An airtight tank feeds a pool below it through a valve. This pipe is the tank's only way for air. If the valve leaks, the rising pool must close the pipe's mouth and so stop the tank.

- Datum: underside of the tank's floor, z = 0. The floor is PP, 4 mm thick.
- The pool must shut the air off when it reaches z = −41.
- The tank is full at z = 173, and the inside of its roof is at z = 227. Liquid must not run down the pipe, even if someone fills somewhat too far.
- Taken off, the tank stands on feet that end at z = −44.
- With the valve wide open, air enters at up to 2 L/min. A drop hanging in the pipe must not block it.
- The joint with the floor must be tight for good.
- Disinfectant inside and out. 300 a year.

The two ends do all the work, so a straight piece of pipe is enough, sawn square. The lower end is fixed at z = −41, which still leaves 3 mm under it when the tank stands on its feet. The upper end goes as high as it can. At 260 mm long the pipe reaches z = 219, 46 mm above the full mark and 8 mm below the roof.

That last gap opens π × 12 × 8 = 300 mm² round the 12 mm bore, more than the bore's own 113 mm², so the roof does not throttle the air. At 2 L/min the air moves at 0.3 m/s. The bore is chosen for drops instead: water does not stay hanging across 12 mm.

PP pipe, 16 mm outside with a 2 mm wall, is stock, resists the disinfectant and welds to the tank's floor. A weld needs no seal that could age and let air in, which would defeat the shut-off.

The model, in build123d:

```python
"""Breather pipe."""

from functools import cache
from build123d import *

BREATHER_L = 260
BREATHER_D = 16
BREATHER_WALL = 2
CUT = Mode.SUBTRACT


def ring(outside, bore, height):
    with BuildPart() as part:
        with BuildSketch():
            Circle(outside / 2)
            Circle(bore / 2, mode=CUT)
        extrude(amount=height)
    return part.part


@cache
def make_breather_pipe():
    """The tank's only way for air: from just over the pool to under the tank's roof. Here z = 0 is the pipe's lower end, 41 below the underside of the tank's floor."""
    return ring(BREATHER_D, BREATHER_D - 2 * BREATHER_WALL, BREATHER_L)


result = make_breather_pipe()
```
